- Joins a hanging arm, which holds an ultrasonic sender in water, to a clamp carriage under a beam.
- Datum: the carriage's centre, on its flat underside; Z down, X along the beam.
- The carriage is 95 long. It gives M6 screws at (±30.5, ±30.5), which reach 6.5 below its underside.
- The arm is a 12 mm plate standing across the beam, from x 6 to x 18. Its top edge is 72 wide, with M5 threads at (12, ±22). Its squareness sets the sender's aim.
- Moving levers pass below, 9.5 under the carriage's underside at their highest.
- Load: a 5 N touch at the sender, about 230 below.
- Splashes. One a year.

Only 9.5 mm is free between carriage and levers, and the arm must still stand square. The flange is an 80 x 100 plate, 8 thick, milled from 6061-T6 and anodised. It leaves 1.5 mm for the levers and gives the M6 screws their full 6.5 mm of thread.

A groove 12.2 wide and 1 deep crosses the underside. The arm's top edge sits in it, which holds the arm's direction to 0.2 mm in its 72, or 0.16°. The 0.1 mm a side is the price of easy fitting; within it the two countersunk screws, which centre themselves, set the direction.

The arm's M5 screws come from above, where the carriage lies flat on the plate. They are therefore countersunk: the heads need under 3 mm of the 7 mm left over the groove.

The touch gives 5 × 230 = 1,150 N·mm. Along X the arm tips on its edge, 6 mm from the screws: 1,150/6 = 190 N, or 96 N each, little for M5. The plate sits 3 mm off centre towards the arm.

The model, in build123d:

```python
"""Probe flange. Z points up here, from the plate's underside below the carriage's centre; the top face, at z = 8, meets the carriage."""

import math
from collections import namedtuple
from build123d import *

PITCH = {2.5: 0.45, 3: 0.5, 4: 0.7, 5: 0.8, 6: 1.0, 8: 1.25}
TAP_DRILL = {2.5: 2.05, 3: 2.5, 4: 3.3, 5: 4.2, 6: 5.0, 8: 6.8}
CLEARANCE = {2.5: 2.9, 3: 3.4, 4: 4.5, 5: 5.5, 6: 6.6, 8: 9.0}
COUNTERBORE = {3: 6.0, 4: 8.0, 5: 9.5, 6: 11.0}
SINK = 2.24  # ISO 10642 head, in diameters
DRILL_POINT = 140
REAM_STOCK = 0.2
Z = Vector(0, 0, 1)
RAIL_HOLES = 61  # square of the carriage's M6 screws
FLANGE_L, FLANGE_W, FLANGE_T, FLANGE_OFF, FLANGE_GROOVE = 80, 100, 8, 3, 1
ARM_X = 6
ARM_T = 12
ARM_SCREWS = 44
Holes = namedtuple("Holes", "kind size at into depth blind seat pitch", defaults=[False, 0, None])


def tapped(m, at, into, depth, blind=False):
    return Holes("tapped", m, at, into, depth, blind, pitch=PITCH[m])


def countersunk(m, at, into, depth):
    return Holes("countersunk", m, at, into, depth)


def pilot(h):
    """Diameter and full depth of the first drill of a hole."""
    if h.kind == "tapped":
        return TAP_DRILL[h.size], h.depth + 2 * h.pitch * h.blind
    if h.kind == "reamed":
        return round(h.size - REAM_STOCK, 1), h.depth + 0.8 * h.blind
    return CLEARANCE[h.size] if h.kind.startswith("counter") else h.size, h.depth


def cut_holes(holes):
    """Cuts a list of holes into the part that is being built."""
    foot = dict(align=(Align.CENTER, Align.CENTER, Align.MIN), mode=Mode.SUBTRACT)
    for h in holes:
        d, depth = pilot(h)
        mouths = [Plane(origin=p, z_dir=h.into) for p in h.at]
        with Locations(*mouths):
            Cylinder(d / 2, depth, **foot)
            if h.kind in ("tapped", "reamed"):
                Cylinder(h.size / 2, h.depth, **foot)
            if h.kind == "counterbored":
                Cylinder(COUNTERBORE[h.size] / 2, h.seat, **foot)
            if h.kind == "countersunk":
                Cone(SINK * h.size / 2, d / 2, (SINK * h.size - d) / 2, **foot)
        if h.blind and h.kind != "flat":
            with Locations(*[m.offset(depth) for m in mouths]):
                Cone(d / 2, 0, d / 2 / math.tan(math.radians(DRILL_POINT / 2)), **foot)


def corners(a, b=None):
    """The four corners of a centred rectangle or square."""
    return [(i * a / 2, j * (b or a) / 2) for i in (-1, 1) for j in (-1, 1)]


def pair(a):
    return (-a / 2, a / 2)


def block(x, y, z, mode=Mode.ADD):
    """A box between two limits on each axis, in the part that is being built."""
    with Locations((sum(x) / 2, sum(y) / 2, sum(z) / 2)):
        Box(abs(x[1] - x[0]), abs(y[1] - y[0]), abs(z[1] - z[0]), mode=mode)


ARM_SCREW_AT = [(ARM_X + ARM_T / 2, y) for y in pair(ARM_SCREWS)]
PROBE_FLANGE_HOLES = [
    tapped(6, [(x, y, FLANGE_T) for x, y in corners(RAIL_HOLES)], -Z, FLANGE_T),
    countersunk(5, [(x, y, FLANGE_T) for x, y in ARM_SCREW_AT], -Z, FLANGE_T),
]

with BuildPart() as p:
    block([FLANGE_OFF + x for x in pair(FLANGE_L)], pair(FLANGE_W), (0, FLANGE_T))
    block((ARM_X - 0.1, ARM_X + ARM_T + 0.1), pair(FLANGE_W), (0, FLANGE_GROOVE), Mode.SUBTRACT)
    cut_holes(PROBE_FLANGE_HOLES)

result = p.part
```
